The carrying handle of a robot vacuum cleaner lies flat in the body and swings up 90°. A link at each end joins it to the shell. Sizes are from the pivot axis, with the handle folded.

- Pivot: two open bearings in the shell, 4.2 mm wide and 2.2 mm thick, centred 3.6 mm to each side of the link's middle.
- Handle: a foot 26 mm behind and 3.5 mm below the pivot, facing down, with a pilot for a 2.2 mm screw.
- Room: a slot 5 mm wide from 7 to 16 mm behind the pivot, 7.9 mm wide farther back; 27 mm free below.
- Swinging up, it clears a lid edge that comes up to 15.6 mm from the pivot.
- It stops at 90° against a flat ceiling 3 mm above the pivot.
- Load: 21 N, pulling level toward the grip behind.
- 120,000 a year.

A straight link would run into the lid, so this one is a gooseneck. Its inner edge is an arc of 16.5 mm about the pivot, which passes the lid with 0.9 mm to spare at every angle. The outer edge is at 23 mm and leaves 4 mm free below.

The neck is 6.5 mm deep and 3.8 mm thick. The level pull bends it at its lowest point: 21 N x 19.8 mm / 26.8 mm³ = 16 MPa. Moulded acetal carries that, and slides well in a plastic bearing.

Two pegs are moulded on, 10.8 mm over their ends. The mould parts through the middle of the link, so each peg tapers toward its tip, to 3.9 mm. The foot is 3 mm thick and widens to 5.2 mm round a 2.5 mm screw hole, which a side slide forms. The stem's rear edge lies 3 mm from the pivot's centre line and meets the ceiling at 90°.

The model, in CadQuery:

```python
"""Handle link. A gooseneck that lifts the handle over the lid's edge.

The origin lies on the pivot axis, in the middle of the link's thickness: x points forward, y up, z along the axis.
HANDLE_Z (the pivot) and FOOT_TOP are heights above the floor on which the robot stands."""

import math
import cadquery as cq

RIB_DRAFT = 0.6
SMALL_CLEAR = 2.5
HANDLE_Z = 73
LINK_T = 3.8
NECK_IN = 16.5
NECK_OUT = 23
FOOT_REACH = 26
FOOT_TOP = 69.5
FOOT_T = 3
PEG_D = 4


def block(x0, x1, y0, y1, thickness):
    """A box between the given sides, centred on the link's middle plane."""
    return (
        cq.Workplane("XY")
        .box(x1 - x0, y1 - y0, thickness, centered=(False, False, True))
        .translate((x0, y0, 0))
    )


top = FOOT_TOP - HANDLE_Z
side = cq.Workplane("XY", origin=(0, 0, -LINK_T / 2))

neck = (
    side.circle(NECK_OUT).circle(NECK_IN).extrude(LINK_T)
    .intersect(block(-NECK_OUT, 0, -NECK_OUT, top, 2 * LINK_T))
)
arm = (
    side.polyline([
        (-2.8, 0),
        (-3, 2.5 - NECK_IN),
        (-6, -NECK_IN),
        (-3, 0.3 - NECK_OUT),
        (5.5, 1 - NECK_OUT),
        (5.5, -7),
        (2.8, 0),
    ])
    .close()
    .extrude(LINK_T)
)
eye = side.circle(2.8).extrude(LINK_T)

# round pegs on both sides, each narrowing towards its tip
peg_tip = (PEG_D - 0.1) / 2
peg_root = peg_tip + 5.4 * math.tan(math.radians(RIB_DRAFT))
pegs = (
    cq.Workplane("XZ")
    .polyline([(0, -5.4), (peg_tip, -5.4), (peg_root, 0), (peg_tip, 5.4), (0, 5.4)])
    .close()
    .revolve(360, (0, 0), (0, 1))
)

link_hole = cq.Workplane("XZ", origin=(-FOOT_REACH, 0, 0)).circle(SMALL_CLEAR / 2).extrude(12)

result = (
    neck.union(arm)
    .union(eye)
    .union(block(-FOOT_REACH, 1 - NECK_OUT, top - FOOT_T, top, LINK_T))
    .union(block(-FOOT_REACH - 2.6, -FOOT_REACH + 3.6, top - FOOT_T, top, 2 * 2.6))
    .union(pegs)
    .cut(link_hole)
)
```
